- Closes the top of a worm gear housing, carries the gear motor and takes the worm's upward thrust.
- Datum: the worm's axis on the housing's top face, which spans X −13.5 to 34.5 and Y ±14.
- Housing screws: M3 at X −9.5 and 30.5, Y ±10. A cap stands on the plate, on the same outline.
- Motor above: boss 10 mm across and 1.5 high, M2 threads at Y ±9, shaft 4 mm across and 12 long.
- Recess in the housing's top, round the worm's axis: 22.5 mm across and 2.5 deep. It takes the 2 mm heads of the motor's M2 screws, which are put in from below.
- The shaft must enter a socket by at least 4 mm; the socket starts 4.1 mm below the housing's top.
- Thrust bearing below: a 10 mm washer against the plate's underside, 320 N.
- Greased inside, dusty outside.
- 240 a year.

The shaft's length sets the thickness. With 3 mm the shaft enters the socket by 12 − 3 − 4.1 = 4.9 mm; 4 mm would leave less than the 4 asked for.

In these 3 mm the plate must locate the motor from above and hold the bearing from below. The pilot for the boss is bored to 10.03 mm and 1.7 mm deep, which leaves a web of 1.3 mm round the 5 mm shaft hole. The bearing's washer presses on this web with 320 N. If the push acts halfway across the ring, the web bends with about 320 × 1.25 / 31.4 × 6 / 1.3² = 45 MPa. I choose 7075-T6 for this thin place.

The outline is the housing's, 48 × 28 mm, so housing, plate and cap are flush. It is milled from flat bar, with pilot and holes placed from the worm's axis, then tumbled and anodised.

CAD program (CadQuery, mm):

```python
"""Motor plate. Z 0 is its underside, on the housing's top; the worm's axis stands at X -19, Y 14."""

import cadquery as cq


def both(half, middle=0):
    return (middle - half, middle + half)


CLEAR = {2: 2.4, 3: 3.4, 4: 4.5, 5: 5.5, 6: 6.6}
LEAD = 0.4  # lead-in chamfer
HOUSING = ((-32.5, 15.5), (0, 28), (-37, 18))  # the worm gear housing: X and Z from the worm wheel's axis, Y from the housing's mounting face
WORM_X = -19
WORM_Y = 14
MOTOR_PLATE_Z = (18, 21)
TRAVEL_PCD = 18
TRAVEL_BOSS = 10
TRAVEL_SHAFT = (4, 12)
PLATE_SCREWS = [(-28.5, y) for y in both(10, WORM_Y)]
CAP_SCREWS = [(11.5, y) for y in both(10, WORM_Y)]


def size(span):
    return span[1] - span[0]


x, y, _ = HOUSING
plate = (
    cq.Workplane("XY", origin=(x[0], y[0], 0))
    .box(size(x), size(y), size(MOTOR_PLATE_Z), centered=False)
    .faces(">Z")
    .workplane(origin=(WORM_X, WORM_Y, 0))
    .hole(TRAVEL_BOSS + 0.03, 1.7)
    .faces(">Z")
    .edges("%CIRCLE")
    .chamfer(LEAD)
)

result = (
    plate.faces(">Z")
    .workplane(origin=(0, 0, 0))
    .pushPoints([(WORM_X, WORM_Y)])
    .hole(TRAVEL_SHAFT[0] + 1)
    .pushPoints([(WORM_X, v) for v in both(TRAVEL_PCD / 2, WORM_Y)])
    .hole(CLEAR[2])
    .pushPoints(PLATE_SCREWS + CAP_SCREWS)
    .hole(CLEAR[3])
)
```
